Cover the power connection on top of a servo motor, IP65, and anchor its lead against a 100 N pull, a push and a twist. Datum: the frame's flat top, 43 mm wide; y runs rearward from the outlet's front.

- Gasket: silicone, 36 × 32 mm, 2.1 thick, to be squeezed by about a fifth. It has 5.1 mm holes round the screws.
- Grip: a block of the same silicone round the lead, y = 2.2 to 6.2, 12.8 wide at its foot, 12.5 high, sides leaning in 4°. It needs squeezing onto the lead.
- Lead: 7 mm, axis 5.6 high, leaving forward. A hexagonal ferrule on it, 8.2 across flats and 3.5 long, starts at y = 7.9.
- Threads: M2.5 at x = ±14, y = 12, usable for 3.7 mm.
- Inside: a plug's lever reaches 8 high at y = 22, and a loop of earth wire 10 high at y = 19.

The encoder's outlet begins at y = 38.5. Yearly need: 20,000. It comes off whenever a lead is changed.

The cap has to seal, grip and anchor in one piece, which is work for a moulding. PBT-GF30 V0 is stiff and flame-retardant, and the mould parts at the rim.

Two 5 mm stops round the screws stand on the frame and hold the rim 1.7 mm above it. The gasket is thus squeezed by 19% however hard the screws are tightened.

Walls are 2 mm, and 1.6 mm round the screw notches. The ceiling lies 11.5 mm above the frame, clear of the wire loop, and presses the grip down by 1 mm. Two cheeks squeeze it by 0.45 a side.

Behind the grip, two ribs 1.5 mm thick shut the ferrule in lengthwise. The pocket between them is 8.6 mm wide at its mouth, so the ferrule's flats cannot turn. The lead's slot is 7.2 mm wide at the lead's axis and open at the rim, so the cap drops over the finished lead.

The screws sit in side notches with their floor 7 mm above the frame. An M2.5 × 10 screw then has 3 mm of thread and does not bottom.

The part in CadQuery (millimetres):

```python
"""Power cap."""

import math
import cadquery as cq

MOULD_DRAFT = 1
ROOT_R = 0.6  # inside corners of castings and mouldings
CLEAR = {2.2: 2.5, 2.5: 2.9, 3: 3.4, 4: 4.5}  # clearance drills
COVER_DRAFT = 0.6
OUTLET_W = 36
OUTLET_L = 32
OUTLET_H = 13.5
OUTLET_KNEE, OUTLET_TOP_W, OUTLET_TOP_L = 6.5, 29.5, 23
OUTLET_WALL = 2
OUTLET_GAP = 1.7
OUTLET_NOTCHES, OUTLET_NOTCH_W, OUTLET_NOTCH_Z = [(13, 12), (-13, 12)], 5.4, 7
OUTLET_SCREW, OUTLET_SCREWS = (2.5, 10), [(14, 12), (-14, 12)]
STOP_D = 5
POWER_D = 7
POWER_Z = 5.6
GRIP_W, GRIP_L, GRIP_TAPER, GRIP_CHEEK = 12.8, 4, 4, 0.7
GRIP_SIDE_SQUEEZE = 0.45
POWER_FERRULE = (8.2, 6.4, 3.5)
ANCHOR_RIB, ANCHOR_PLAY = 1.5, 0.1  # the cap's two ribs that hold the ferrule
ANCHOR_Y = OUTLET_WALL + GRIP_L + 0.4
POWER_FERRULE_Y = ANCHOR_Y + ANCHOR_RIB
ANCHOR_END = POWER_FERRULE_Y + POWER_FERRULE[2] + ANCHOR_PLAY + ANCHOR_RIB


def slope(angle, height):
    return height * math.tan(math.radians(angle))


def hood(width, top_width, front, rear, top_rear, foot, knee, top):
    """The form of the cap's outside and of its room: upright to the knee, then sloping in at the sides and the rear."""
    lean, w = slope(MOULD_DRAFT, knee - foot), width / 2
    across = (
        cq.Workplane("XZ")
        .polyline([(-w, foot), (w, foot), (w - lean, knee), (top_width / 2, top), (-top_width / 2, top), (lean - w, knee)])
        .close()
        .extrude(2 * rear, both=True)
    )
    along = (
        cq.Workplane("YZ")
        .polyline([(front, foot), (rear, foot), (rear - lean, knee), (top_rear, top), (front + slope(MOULD_DRAFT, top - foot), top)])
        .close()
        .extrude(width, both=True)
    )
    return across.intersect(along)


def screw_notches(places, width, z, height, draft):
    """Prisms round the screws of a cap, open to its sides."""
    return (
        cq.Workplane("XY", origin=(0, 0, z))
        .pushPoints([(x + math.copysign(5, x), y) for x, y in places])
        .slot2D(10 + width, width)
        .extrude(height, taper=draft)
    )


def grip_wedge(side, top, start, length):
    """The tapered block round the power lead, less side on each flank."""
    foot = GRIP_W / 2 - side
    head = foot - slope(GRIP_TAPER, top)
    return (
        cq.Workplane("XZ", origin=(0, start, 0))
        .polyline([(-foot, 0), (foot, 0), (head, top), (-head, top)])
        .close()
        .extrude(-length)
        .edges("|Y and >Z")
        .fillet(ROOT_R)
    )


def grip_cheeks():
    """Two walls behind the cap's front that, with its roof, squeeze the grip onto the lead"""
    length = ANCHOR_Y + 0.4
    return (
        cq.Workplane("XY", origin=(0, length / 2, OUTLET_H))
        .rect(GRIP_W + 2 * GRIP_CHEEK + 0.4, length)
        .extrude(OUTLET_GAP - OUTLET_H, taper=MOULD_DRAFT)
        .cut(grip_wedge(GRIP_SIDE_SQUEEZE, OUTLET_H - OUTLET_WALL, 0, ANCHOR_Y))
    )


def ferrule_pocket(z, height, draft):
    """Room round the power lead's ferrule; its sides keep the flats from turning."""
    across, _, length = POWER_FERRULE
    return (
        cq.Workplane("XY", origin=(0, POWER_FERRULE_Y + (length + ANCHOR_PLAY) / 2, z))
        .rect(across + 4 * ANCHOR_PLAY, length + 2 * ANCHOR_PLAY)
        .extrude(height, taper=draft)
    )


def lead_anchor():
    """Two ribs and two walls under the cap's roof that shut the ferrule in: a pull, push or twist on the lead ends here"""
    length = ANCHOR_END - ANCHOR_Y + 0.3
    return (
        cq.Workplane("XY", origin=(0, ANCHOR_Y - 0.2 + length / 2, OUTLET_H))
        .rect(POWER_FERRULE[0] + 2 * ANCHOR_RIB + 0.4, length)
        .extrude(OUTLET_GAP - OUTLET_H, taper=COVER_DRAFT)
        .cut(ferrule_pocket(OUTLET_GAP, OUTLET_H - OUTLET_WALL - OUTLET_GAP, COVER_DRAFT))
    )


def power_cap_room():
    wall = OUTLET_WALL
    notch_x = OUTLET_NOTCHES[0][0]  # here the notches' round ends run smoothly into their flanks
    room = (
        hood(OUTLET_W - 2 * wall, OUTLET_TOP_W - 1.4 * wall, wall, OUTLET_L - wall, OUTLET_TOP_L - 0.4 * wall, OUTLET_GAP, OUTLET_KNEE - 0.5, OUTLET_H - wall)
        .cut(screw_notches(OUTLET_NOTCHES, OUTLET_NOTCH_W + 1.7 * wall, OUTLET_H, OUTLET_GAP - OUTLET_H, MOULD_DRAFT))
        .edges()
        .filter(lambda e: e.Center().z > OUTLET_GAP + 0.1 and abs(abs(e.Center().x) - notch_x) > 0.01)
        .fillet(ROOT_R)
        .cut(grip_cheeks())
        .cut(lead_anchor())
    )
    r = POWER_D / 2 + 0.1
    slot = (  # the lead's slot
        cq.Workplane("XZ", origin=(0, -1, 0))
        .moveTo(-POWER_D / 2 - 0.2, OUTLET_GAP)
        .lineTo(POWER_D / 2 + 0.2, OUTLET_GAP)
        .lineTo(r, POWER_Z)
        .threePointArc((0, POWER_Z + r), (-r, POWER_Z))
        .close()
        .extrude(-ANCHOR_END - 2)
    )
    return room.union(slot)


# stops that limit the gasket's squeeze
stop = cq.Solid.makeCone(STOP_D / 2 - 0.05, STOP_D / 2, OUTLET_GAP)
stops = cq.Workplane("XY").pushPoints(OUTLET_SCREWS).eachpoint(lambda loc: stop.moved(loc))

hole = cq.Solid.makeCone(CLEAR[OUTLET_SCREW[0]] / 2, CLEAR[OUTLET_SCREW[0]] / 2 + 0.1, OUTLET_NOTCH_Z)
holes = cq.Workplane("XY").pushPoints(OUTLET_SCREWS).eachpoint(lambda loc: hole.moved(loc))

cap = (
    hood(OUTLET_W, OUTLET_TOP_W, 0, OUTLET_L, OUTLET_TOP_L, OUTLET_GAP, OUTLET_KNEE, OUTLET_H)
    .edges()
    .filter(lambda e: e.Center().z > OUTLET_GAP + 0.1)
    .fillet(0.5)
    .cut(power_cap_room())
    .cut(screw_notches(OUTLET_NOTCHES, OUTLET_NOTCH_W + 0.2, OUTLET_H, OUTLET_NOTCH_Z - OUTLET_H, MOULD_DRAFT))
    .union(stops)
    .cut(holes)
)

result = cap
```
